A waterjet head's round, fixed housing needs a raised index that shows the fitter one fixed direction of its vertical axis. It sits on a flat 20.9 mm wide and 17.4 mm high, with two M3 threads 6 deep, 9 mm apart and 5.2 mm above the flat's lower edge. A turning cover sweeps close below, so nothing may stand out more than 16 mm from the flat; the place is wet and dusty, there is no working load, and 200 are made a year.

With no load to carry, the index only has to be visible, square and safely inside the sweep. I mill it from 6061-T6, which suits painting with the housing.

It is 18 mm wide and 17 high. That leaves 0.2 mm above and below in the flat for scatter and paint, so the flat itself keeps it level. It stands out 15 mm, 1 mm inside the limit. The upper outer edge has a 6.5 mm chamfer.

Two counterbored holes go straight through towards the flat. At 4 mm deep they sink the 3 mm screw heads below the surface and leave 11 mm under them. An M3 x 16 screw then reaches 5 mm into the 6 mm threads.

The model, in FreeCAD:

```python
"""Index tab."""

import FreeCAD as App
import Part
from FreeCAD import Vector

CLEAR = {3: 3.4, 4: 4.5, 5: 5.5, 6: 6.6}  # ISO 273 medium
SINK = {3: 6, 4: 8, 5: 9, 6: 11}  # counterbores for ISO 4762
TAB_L = 15
TAB_W = 18
TAB_H = 17
TAB_CHAMFER = 6.5
TAB_SCREW_Y = 4.5
TAB_SCREW_Z = 5
TAB_SINK = 4


def bore(p, way, d, depth):
    return Part.makeCylinder(d / 2, depth, p, way)


def sunk(p, way, m, sink, depth):
    return bore(p, way, SINK[m], sink).fuse(bore(p, way, CLEAR[m], depth))


points = [(0, 0), (TAB_L, 0), (TAB_L, TAB_H - TAB_CHAMFER), (TAB_L - TAB_CHAMFER, TAB_H), (0, TAB_H), (0, 0)]
profile = Part.makePolygon([Vector(x, -TAB_W / 2, z) for x, z in points])
tab = Part.Face(profile).extrude(Vector(0, TAB_W, 0))
for y in (-TAB_SCREW_Y, TAB_SCREW_Y):
    tab = tab.cut(sunk(Vector(TAB_L, y, TAB_SCREW_Z), Vector(-1, 0, 0), 3, TAB_SINK, TAB_L))

result = tab.removeSplitter()
Part.show(result)
```
